- Limits how far a floor scrubber's trailing squeegee swings: 30° to each side of straight.
- Datum: the vertical swing pin's axis, at the underside of the 4 mm steel chassis plate. The stop hangs from that plate.
- The moving part is a flat tongue pointing forward from the pin, 18 mm wide, with parallel flanks from 60 to 75 mm ahead of the axis. It is 3 mm thick, 101 to 104 mm below the datum, and can be set 4 mm higher or lower.
- The pin's housing fills a radius of 40 mm. A pump fills the space more than 44 mm to the left, from 43 mm ahead, down to 34 mm below the plate, and to 60 mm from 64 mm ahead.
- Load: 550 N square to the tongue's flank, from the drives' steady push on a caught squeegee. They can push 2.5 times harder for a moment; the squeegee's clamps are meant to slip first.
- Wet floor, detergent. 150 a year.

Both ends of the swing can be stopped by one flat plate standing across the tongue's path. I cut it from 4 mm S235 by laser, weld it under the chassis and powder-coat it with the frame.

It stands 55 mm ahead of the pin. Two legs hang down with 89 mm between them: at 30° the tongue's flank meets the far edge at 59 × tan 30° + 9 / cos 30° = 44.5 mm from the middle. The web lies 95 mm below the chassis and the legs end at 113 mm, so the tongue stays between them at every height setting.

The upper part, 72 mm wide, leaves 8 mm to the pump. Half of the 550 N pushes the plate out of its plane, 106 mm below the weld: 29 N·m on 72 × 4 mm plus the sideways part is about 165 MPa. The push lands on one leg, 44 mm off the middle, so it twists the plate too: 12 N·m, or 32 MPa of shear. Together that is a nominal 175 MPa, below the 235 yield; the weld's end on that side carries more, and can yield a little at the surface. At the momentary peak it would bend, so the clamps' slipping has to be tested.

The model, in build123d:

```python
"""Swing stop. z is the height above the floor, with the chassis plate's underside at 186; y = 0 is the stop's rear face, 55 ahead of the pin's axis."""

import math
from build123d import *

BODY_Z = 190
PLATE = 4
UNDER = BODY_Z - PLATE
SWING_RANGE = 30
CLEVIS_TOP = 85
SWING_STOP_Y = 55
TONGUE_HALF = 9
ADD = Mode.ADD
sin, cos, tan = (lambda a, f=f: f(math.radians(a)) for f in (math.sin, math.cos, math.tan))


def path(corners, radii, close=False):
    """Straights through the corners, each corner rounded by its radius."""
    p, spans, edges = [Vector(c) for c in corners], [], []
    for k, r in enumerate(radii):
        if not r:
            spans.append((p[k], None, p[k]))
            continue
        a, b = (p[k - 1] - p[k]).normalized(), (p[(k + 1) % len(p)] - p[k]).normalized()
        half = math.acos(a.dot(b)) / 2
        leg, sag = r / math.tan(half), r / math.sin(half) - r
        spans.append((p[k] + a * leg, p[k] + (a + b).normalized() * sag, p[k] + b * leg))
    for k, (a, middle, b) in enumerate(spans):
        if middle is not None:
            edges.append(Edge.make_three_point_arc(a, middle, b))
        following = spans[(k + 1) % len(p)][0]
        if (close or k < len(p) - 1) and (following - b).length > 1e-6:
            edges.append(Edge.make_line(b, following))
    return Wire(edges)


def outline(points, inset=0):
    """A face from corners (u, v) or (u, v, radius)."""
    wire = path([p[:2] for p in points], [p[2] if len(p) > 2 else 0 for p in points], True)
    face = Face(wire.offset_2d(-inset) if inset else wire)
    return face if face.normal_at().Z > 0 else -face


def both(points):
    """The corners of one half, and their mirror images."""
    return [*points, *((-p[0], *p[1:]) for p in points[::-1] if p[0])]


def prism(face, across, a, b, mode=ADD):
    """Extrudes from a to b along "x" (face in y, z), "y" (x, z), "z" (x, y) or a plane's normal."""
    if across == "y":
        across, a, b = Plane.XZ, -b, -a
    plane = {"x": Plane.YZ, "z": Plane.XY}[across] if isinstance(across, str) else across
    return extrude(plane.offset(a) * face, amount=b - a, dir=plane.z_dir, mode=mode)


gap = (SWING_STOP_Y + PLATE) * tan(SWING_RANGE) + TONGUE_HALF / cos(SWING_RANGE)
with BuildPart() as p:
    prism(outline(both([(36, UNDER), (36, 132, 8), (gap + 16, 112, 8), (gap + 16, CLEVIS_TOP - 12, 4), (gap, CLEVIS_TOP - 12), (gap, CLEVIS_TOP + 6, 2)])), "y", 0, PLATE)

result = p.part
```
